This is the moving end of a bicycle's rear derailleur. Datum: middle of the inner link pin; x along the pins, y up, z outward from the wheel.

Two links, 15.6 mm wide with eyes of 3.8 mm radius, swing on 4 x 22 mm pins at z = 0 and 14. The chain cage turns about an axis along z, 19 mm below the pins, on a 7.94 mm pivot; its plate's outer face is at z = -12.95, and its lower pulley sits 25 mm below the pivot. A torsion spring of 11 mm inside diameter and about 28 mm length lies round that axis and turns the cage, which must stop against a 3 mm hardened peg 11 mm above it. The shift wire, 1.2 mm, arrives from above at the end x = -11 and is clamped there by an M4 screw.

The chain's tension is about 10 N. Mud and rain; 2,000 a year.

Forces are small, but many axes must agree, so one piece carries them all. It is investment-cast in A356 aluminium, drilled and polished.

Two 3 mm cheeks stand 16 mm apart, which gives the links 0.4 mm of end play. The pins press into holes of 3.97 mm and turn in the links. A roof below joins the cheeks, and an arm outside it reaches down to the cage's axis.

From that arm a round arbor, 10.4 mm in diameter, runs inward and ends 0.1 mm from the cage. It guides the spring and lengthens the 8 mm bearing to 35 mm. The pivot's 0.06 mm of play then lets the lower pulley wander only 0.06 / 35 x 25 = 0.04 mm sideways.

The stop peg is pressed 9 mm deep into the roof. The M4 hole for the wire's clamp is tapped into the end of the roof.

The model, in OpenSCAD:

```openscad
// Lower knuckle.

$fn = 96;

FIRST_COG = 57;
LINK_GAP = 14;
LINK_WIDTH = 16;
CHEEK = 3;
PIN = 4;
ROOF = 4.5;
REAR_LINK = 40;
REAR_SWING = [5.5, -34.5];  // in top gear, in low gear
REAR_PINS = [0, -17, 73];
CAGE_DROP = 19;
CAGE_GAP = 9.2;
CAGE = 2.28;
PEG_R = 11;

REAR_OUT = REAR_PINS[2] + REAR_LINK * sin(REAR_SWING[0]);
CAGE_OUT = FIRST_COG + CAGE_GAP / 2;
PIN_LENGTH = LINK_WIDTH + 2 * CHEEK;
ROOF_OUT = LINK_GAP + 1.2;

REAR_ANCHOR = [-PIN_LENGTH / 2, -ROOF - 3.3, 11];
CAGE_FACE = CAGE_OUT + CAGE;
CAGE_BOSS = 15.7;
BOSS_OUT = 22.5;
SPRING_ROOF = 6.7;

eps = 0.01;

// Two cheeks over a roof, about the inner link's pin.
module knuckle(thick) {
    half = LINK_WIDTH / 2;
    translate([-PIN_LENGTH / 2, -ROOF - thick, -4])
        cube([PIN_LENGTH, thick, ROOF_OUT + 4]);
    for (x = [-half - CHEEK, half])
        translate([x, -ROOF - thick, -4])
            cheek(ROOF + thick + 4.2, LINK_GAP + 8.2, 4);
}

module cheek(depth, height, r) {
    rotate([90, 0, 90])
        linear_extrude(CHEEK)
            hull() {
                square(r);
                for (p = [[depth - r, r], [depth - r, height - r], [r, height - r]])
                    translate(p) circle(r);
            }
}

module boss() {
    r = 7.5;
    top = -ROOF - 2;
    bottom = -CAGE_DROP - 8.5;
    flank = atan((11 - 8) / (top - bottom));
    corner_x = 8 - r * tan((90 - flank) / 2);
    translate([0, 0, CAGE_BOSS])
        linear_extrude(BOSS_OUT - CAGE_BOSS)
            hull() {
                polygon([[11, top], [-11, top], [0, bottom + r]]);
                for (x = [-corner_x, corner_x])
                    translate([x, bottom + r]) circle(r);
            }
}

module bridge() {
    translate([-PIN_LENGTH / 2, -ROOF - SPRING_ROOF, CAGE_BOSS - 3])
        cube([PIN_LENGTH, SPRING_ROOF - 2, BOSS_OUT - CAGE_BOSS + 3]);
}

// the spring's arbor
arbor_start = CAGE_FACE + 0.1 - REAR_OUT;
module arbor() {
    translate([0, -CAGE_DROP, arbor_start])
        cylinder(r = 5.2, h = CAGE_BOSS - arbor_start + 1);
}

module pin_holes() {
    for (z = [0, LINK_GAP])
        translate([-PIN_LENGTH / 2 - eps, 0, z])
            rotate([0, 90, 0])
                cylinder(d = PIN - 0.03, h = PIN_LENGTH + 2 * eps);
}

module bore() {
    translate([0, -CAGE_DROP, BOSS_OUT - 39])
        cylinder(d = 8, h = 39 + eps);
}

peg_r = 2.97 / 2;
module peg_hole() {
    translate([0, PEG_R - CAGE_DROP, -4])
        rotate_extrude()
            polygon([[0, -eps], [peg_r, -eps], [peg_r, 11], [0, 11 + 0.6 * peg_r]]);
}

// M4, threaded for 7 mm
tap_r = 3.3 / 2;
module anchor_hole() {
    translate(REAR_ANCHOR)
        rotate([0, 90, 0])
            rotate_extrude()
                polygon([
                    [0, -eps], [4 / 2, -eps], [4 / 2, 7],
                    [tap_r, 7], [tap_r, 10], [0, 10 + 0.6 * tap_r]
                ]);
}

difference() {
    union() {
        knuckle(SPRING_ROOF);
        boss();
        bridge();
        arbor();
    }
    pin_holes();
    bore();
    peg_hole();
    anchor_hole();
}
```
